Between a robot's forearm and its wrist gearbox lies a short gear chamber filled with oil. Design its shell. Distances run forward from its rear face.

Behind it is a plate of 240 mm diameter with a 200 mm spigot, 4 long, and a 10 mm locating pin that stands 9 out, 109 mm to the left of the axis. Flange sealant closes that joint. At 78 mm sits the gearbox: 238 flange, 200 mm spigot reaching 22 back, with an O-ring. Twelve M10 screws on a 218 circle pass from the gearbox through to the forearm. Before that, two M6 screws at the top and bottom of the same circle join the gearbox to the shell; they reach 12 into it. The central gear's hub, 72 mm across, ends at 47 mm.

Two pinion shafts, 60 mm left and right of the axis and 32 above it, end in bearings of 28 x 8 mm that need support just ahead of 47 mm. The joint passes 3.2 kN m. Every kilogram here loads the elbow. 150 a year; oil must be filled and drained.

Almost everything here is round about one axis, so the shell is turned from thick 6061-T6 tube. Aluminium keeps weight off the elbow, and no pattern is needed.

It is 78 long, with a 200 mm bore that receives both spigots. The wall is 20 mm thick, and 19 at the front, where it meets the gearbox's flange. It takes the twelve screw holes of 11 mm, and two M6 threads, 14 deep, in the front face. The front edge of the bore has a 30° lead-in for the O-ring.

The pinion bearings need a wall between the gear's hub at 47 and the gearbox's back at 56. An 8 mm web from 47 to 55 just fits and leaves 1 mm to the gearbox. It has a 90 mm hole in the middle and two seats of 28.02 mm, into which the bearings slide on their shafts.

Two 14 mm holes at the top and bottom of the web let the oil through. M10 x 1 threads for the plugs stand above and below. A blind hole in the rear face takes the locating pin.

The part in build123d (millimetres):

```python
"""Wrist housing. z points forward along its axis, x left and y up; the rear face is at z = 732."""

import math
from collections import namedtuple
from build123d import *

PITCH = {3: 0.5, 4: 0.7, 5: 0.8, 6: 1, 8: 1.25, 10: 1.5, 12: 1.75, 16: 2, 20: 2.5, 24: 3}
CLEAR = {3: 3.4, 4: 4.5, 5: 5.5, 6: 6.6, 8: 9, 10: 11, 12: 13.5, 16: 17.5, 20: 22, 24: 25}
LEAD_IN = 0.5
DOWEL_PLAY = 0.04  # a hole that slides over an m6 dowel
Reducer = namedtuple("Reducer", "flange pilot carrier depth thick length pcd count screw out_pcd out_count out_screw bore ratio kg")
REDUCER = {  # cycloidal units; the case flange bears on z = 0 and the output faces +z
    "A1": Reducer(570, 460, 400, 105, 26, 38, 530, 20, 16, 340, 16, 16, 150, 55, 130),
    "A2": Reducer(396, 330, 270, 76, 32, 80, 364, 24, 16, 210, 16, 16, 50, 267, 92),
    "A3": Reducer(326, 270, 220, 40, 22, 88, 298, 16, 12, 170, 12, 16, 50, 252, 50),
    "A4": Reducer(238, 200, 150, 22, 18, 82, 218, 12, 10, 130, 10, 10, 56, 92, 22),
    "A5": Reducer(238, 200, 160, 16, 18, 88, 218, 16, 8, 120, 12, 12, 40, 100, 22),
    "A6": Reducer(202, 170, 140, 14, 14, 43, 186, 12, 8, 122, 16, 8, 22, 155, 10)}
FOREARM_D = 240
SHAFT_Y, SHAFT_RISE = 60, 32
PLATE_PIN_D = 10
PLATE_FRONT, A4_FACE, SPIGOT = 736, 810, 4
A4_WHEEL_X = 760
WEB_X = 779
WEB_BORE = 90
WEB_DRAIN_D = 14
BEARING = {"6001": (12, 28, 8), "6004": (20, 42, 12), "6008": (40, 68, 15), "6902": (15, 28, 7), "6912": (60, 85, 13)}
SLIDING_SEAT = {size: BEARING[size][1] + 0.02 for size in ("6001", "6004", "6008")}  # for outer rings that go in on their shaft
X = Vector(1, 0, 0)
Y = Vector(0, 1, 0)
HERE, FLIP = Location(), Rot(180, 0, 0)


def facing(origin, way, across=None):
    """A place whose z points along way."""
    way = Vector(way).normalized()
    across = Vector(across) if across is not None else X if abs(way.X) < 0.7 else Y
    return Plane(origin, across - way * across.dot(way), way).location


def polar(r, angle):
    return r * math.cos(math.radians(angle)), r * math.sin(math.radians(angle))


def ring(at, pcd, count, start=None):
    """Places on a bolt circle; the first lies half a pitch from x unless a start is given."""
    return [at * Pos(*polar(pcd / 2, (180 / count if start is None else start) + 360 * k / count)) for k in range(count)]


def outline(corners):
    """A sketch through corners (x, y) or (x, y, radius)."""
    face = Face(Wire.make_polygon([c[:2] for c in corners]))
    for x, y, r in (c for c in corners if len(c) > 2):
        face = face.fillet_2d(r, [face.vertices().sort_by_distance((x, y, 0))[0]])
    return face if face.normal_at().Z > 0 else -face


def half(profile, at=HERE):
    """The half section (r, z) of a round piece, and its axis: what revolve takes."""
    return (at * Plane.XZ.location) * outline(profile), Axis(at.position, Plane(at).z_dir)


def rod(d, z0, z1, at=HERE):
    return Solid.make_cylinder(d / 2, z1 - z0, Plane(at * Pos(0, 0, z0)))


def sleeve(bore, d, z0, z1, edge=LEAD_IN):
    """The half section of a ring with broken edges."""
    a, b = bore / 2, d / 2
    if not edge:
        return [(a, z0), (b, z0), (b, z1), (a, z1)]
    return [(a, z0 + edge), (a + edge, z0), (b - edge, z0), (b, z0 + edge), (b, z1 - edge), (b - edge, z1), (a + edge, z1), (a, z1 - edge)]


Cut = namedtuple("Cut", "kind at d depth above fine cone", defaults=[0, None, 0])


def tapped(places, size, depth):
    return [Cut("tap", at, size, depth) for at in places]


def tapped_through(places, size, wall, fine=None):
    return [Cut("tap through", at, size, wall, fine=fine) for at in places]


def drilled(places, d, wall):
    return [Cut("drill", at, d, wall) for at in places]


def bored(at, d, depth, cone=0):
    return [Cut("bore", at, d, depth, cone=cone)]


def flare(cone, angle=30):
    return cone * math.tan(math.radians(angle))


def cutter(c):
    r = c.d / 2
    if c.kind == "tap":
        core, floor = r - PITCH[c.d] / 2, -c.depth - 2 * PITCH[c.d]
        profile = [(0, 0), (r, 0), (r, -c.depth), (core, -c.depth), (core, floor), (0, floor - core * math.tan(math.radians(20)))]
    elif c.kind == "dowel":
        profile = [(0, 0), (r, 0), (r, -c.depth), (r - 0.1, -c.depth), (r - 0.1, -c.depth - 1), (0, -c.depth - 1 - r * math.tan(math.radians(20)))]
    elif c.kind == "ream blind":
        profile = [(0, 0), (r, 0), (r, -c.depth), (r - 0.15, -c.depth), (0, -c.depth - (r - 0.15) * math.tan(math.radians(31)))]
    elif c.kind == "bore":
        profile = [(0, 0), (r + (flare(c.cone) or LEAD_IN), 0), (r, -(c.cone or LEAD_IN)), (r, -c.depth), (0, -c.depth)]
    else:
        return rod(c.d, -c.depth, c.above, c.at)
    face, axis = half(profile, c.at)
    return Solid.revolve(face, 360, axis)


def holes(cuts):
    """Takes the seats, then the spot faces, then the holes out of the piece being built."""
    for c in (c for c in cuts if c.kind == "bore"):
        add(cutter(c), mode=Mode.SUBTRACT)
    for kinds in (("spot",), ("drill", "ream", "ream blind", "dowel", "tap", "tap through")):
        if tools := [cutter(c) for c in cuts if c.kind in kinds]:
            add(tools, mode=Mode.SUBTRACT)


def pilot_cone(axis):
    """The lead-in of a reducer's seat: its mouth is wider than the O-ring."""
    return 3.5 if REDUCER[axis].pilot > 200 else 2


PLATE_SCREWS, PLATE_PIN = ring(HERE, REDUCER["A4"].pcd, 2), Pos(REDUCER["A4"].pcd / 2, 0)
WEB_FRONT = WEB_X + BEARING["6001"][2]
PLATE_FACE = Pos(0, 0, PLATE_FRONT)
WRIST_HOUSING = [*sleeve(REDUCER["A4"].pilot, FOREARM_D, PLATE_FRONT - SPIGOT, A4_FACE, 1)[:4], (FOREARM_D / 2, A4_FACE - 30), (REDUCER["A4"].flange / 2, A4_FACE - 20), *sleeve(REDUCER["A4"].pilot, REDUCER["A4"].flange, 0, A4_FACE, 1)[4:6],
                 (REDUCER["A4"].pilot / 2 + flare(pilot_cone("A4")), A4_FACE), (REDUCER["A4"].pilot / 2, A4_FACE - pilot_cone("A4")),
                 (REDUCER["A4"].pilot / 2, WEB_FRONT), (WEB_BORE / 2, WEB_FRONT), (WEB_BORE / 2, WEB_X), (REDUCER["A4"].pilot / 2, WEB_X)]
WEB_CUTS = ([c for s in (-1, 1) for c in bored(Pos(s * SHAFT_Y, SHAFT_RISE, WEB_X) * FLIP, SLIDING_SEAT["6001"], WEB_FRONT - WEB_X + 1)]
            + drilled(ring(Pos(0, 0, WEB_X) * FLIP, REDUCER["A4"].pilot - WEB_DRAIN_D - 2, 2), WEB_DRAIN_D, WEB_FRONT - WEB_X))  # the oil passes the web at top and bottom
HOUSING_PLUGS = [facing((0, s * FOREARM_D / 2, A4_WHEEL_X), s * Y) for s in (-1, 1)]
HOUSING_CUTS = (drilled(ring(Pos(0, 0, A4_FACE), REDUCER["A4"].pcd, REDUCER["A4"].count), CLEAR[10], A4_FACE - PLATE_FRONT + SPIGOT) + tapped([Pos(0, 0, A4_FACE) * at for at in PLATE_SCREWS], 6, 14)
                + [Cut("ream blind", PLATE_FACE * Pos(0, 0, -SPIGOT) * PLATE_PIN * FLIP, PLATE_PIN_D + DOWEL_PLAY, 12)] + tapped_through(HOUSING_PLUGS, 10, (FOREARM_D - REDUCER["A4"].pilot) / 2 + 1, 1))

with BuildPart() as part:
    revolve(*half(WRIST_HOUSING))
    holes(WEB_CUTS + HOUSING_CUTS)

result = part.part
```
